Inside a gantry's beam, a post joins the carriage's lower plate to an upper arm. The camera head hangs from both. Datum: the lower plate's top face, at the post's centre.

- Lower plate: clearance holes for M6 x 20 screws from below, 18 mm either side along the travel; 12 mm of each screw stands out.
- Upper arm: 12 mm thick, 60 mm wide along the travel, underside 162 mm up; M5 x 16 screws from above at ±20 mm, which reach 10 mm in.
- A motor housing stands 32.5 mm behind the datum, a cover's flange 13 mm ahead. The post travels past both.
- At the top the head pulls forward with a steady 30 N. When the carriage starts or stops, 20 N act along the travel and may shift the top 0.005 mm.
- It moves with the carriage, so weight counts.
- 60 a year.

Two directions, two demands. The pull forward is steady and is taken up once, when the head is aligned. The push along the travel comes and goes and would blur a reading. So the post is a flat bar set edge-on to the travel: 60 mm wide that way and 15 mm thick the other.

Along the travel, I = 15 x 60³/12 = 270,000 mm⁴. As a free-standing post in aluminium it gives 20 x 162³ / (3 x 69,000 x 270,000) = 0.0015 mm. Forward it bends 0.04 mm under 30 N, which alignment absorbs. The 15 mm thickness leaves 5.5 mm to the cover's flange and still gives an M6 thread 4.5 mm of metal at each side.

It is milled from 6061-T6 and weighs about 0.4 kg. The squareness of its ends decides how squarely the head sits: 0.02 mm out across the 15 mm thickness leans the top by 0.02 x 162 / 15 = 0.2 mm. Its length only sets the arm's height. The ends are drilled in a jig and tapped, two M6 below and two M5 above, so no nut is needed inside the beam.

The model, in CadQuery:

```python
"""Riser."""

import math
import cadquery as cq

PITCH = {5: 0.8, 6: 1}
DRILL_POINT = 140
SADDLE_Z = (986, 1001)
RISER_X = (60, 75)
RISER_W = 60
YOKE_Z = (1163, 1175)


def size(span):
    return span[1] - span[0]


def pilot(d, depth):
    """Diameter and full depth of the drill that goes ahead of a tap."""
    return round(d - PITCH[d], 2), depth + 2 * PITCH[d]


def point_of(d):
    return d / 2 / math.tan(math.radians(DRILL_POINT / 2))


def tapped_hole(d, length, grip):
    """The metal removed for a screw, down from the origin: thread, pilot and drill point."""
    depth = math.ceil(length - grip + 1.5 * PITCH[d])
    drill, drilled = pilot(d, depth)
    return (
        cq.Workplane("XZ")
        .polyline([
            (0, 0),
            (d / 2, 0),
            (d / 2, -depth),
            (drill / 2, -depth),
            (drill / 2, -drilled),
            (0, -drilled - point_of(drill)),
        ])
        .close()
        .revolve(360, (0, 0), (0, 1))
        .val()
    )


def make_riser():
    height = YOKE_Z[0] - SADDLE_Z[1]
    riser_screw = tapped_hole(6, 20, 8)
    yoke_screw = tapped_hole(5, 16, 6)
    bottom = cq.Workplane(cq.Plane(origin=(0, 0, 0), xDir=(1, 0, 0), normal=(0, 0, -1)))
    top = cq.Workplane("XY", origin=(0, 0, height))
    return (
        cq.Workplane("XY")
        .box(size(RISER_X), RISER_W, height, centered=(True, True, False))
        .copyWorkplane(bottom)
        .rarray(1, 36, 1, 2)
        .cutEach(lambda loc: riser_screw.moved(loc))
        .copyWorkplane(top)
        .rarray(1, 40, 1, 2)
        .cutEach(lambda loc: yoke_screw.moved(loc))
    )


result = make_riser()
```
